A thumb wheel sets the lamp brightness of a microscope. It sits on a potentiometer inside the base, and its edge shows through a slot in the side wall. Heights are in mm above the circuit board, distances from the shaft's axis.
- Shaft: upright, 6 mm diameter, ending at 25; a flat 1.5 from the axis runs from 18 to the end.
- The potentiometer's fixed 7 mm bush ends at 15.
- Slot: 26 wide, from 12.4 to 17.6 high, in a plate whose faces lie 14.6 and 16.1 from the axis.
- Near the shaft, the base's ceiling is at 28.
- Turns 300° against an estimated 10 to 20 N mm, by one thumb from outside.
- Users wipe it with 70% ethanol; rooms are at 5 to 40 °C.
- Needed: 2,000 a year, one per instrument.

One thumb must reach the wheel through a narrow slot, while the shaft it drives ends well above that slot. So the rim sits low and a hub rises from it to the shaft's end.

The rim is 36 mm across and stands 1.9 mm out of the plate. It is 4 mm high in a 5.2 mm slot, which leaves 0.6 mm above and below. At 20 N mm the thumb pushes with 20 / 18 = 1.1 N. Forty-eight flutes, 0.4 mm deep, give it grip.

The underside is hollowed, so the web passes 0.2 mm over the fixed bush and rim and web are both 1.8 mm thick. Even walls cool evenly in the mould.

The hub's bore narrows to 5.92 mm and grips the 6 mm shaft without a screw. Over the last 3 mm a flat in the bore meets the shaft's flat and carries the torque. The closed top sets the height. ABS moulds all this in one shot.

CAD program (CadQuery, mm):

```python
"""Dimmer wheel."""

import cadquery as cq

# half section: radius, z
profile = [
    (18, 13), (18, 17), (5, 17), (4.8, 26.5), (0, 26.5),
    (0, 25), (2.96, 25), (2.96, 22), (3, 18), (3.15, 18),
    (3.2, 15.2), (16.2, 15.2), (16.2, 13),
]
wheel = cq.Workplane("XZ").polyline(profile).close().revolve(360, (0, 0, 0), (0, 1, 0))

# grip notches around the rim
notches = (
    cq.Workplane("XY", origin=(0, 0, 13))
    .polarArray(18.3, 180 / 48, 360, 48)
    .circle(0.7)
    .extrude(4)
)
wheel = wheel.cut(notches)

# flat of the D shaft
flat = cq.Workplane("XY", origin=(0, 1.5, 22)).box(6, 1.7, 3, centered=(True, False, False))
wheel = wheel.union(flat)

result = wheel
```
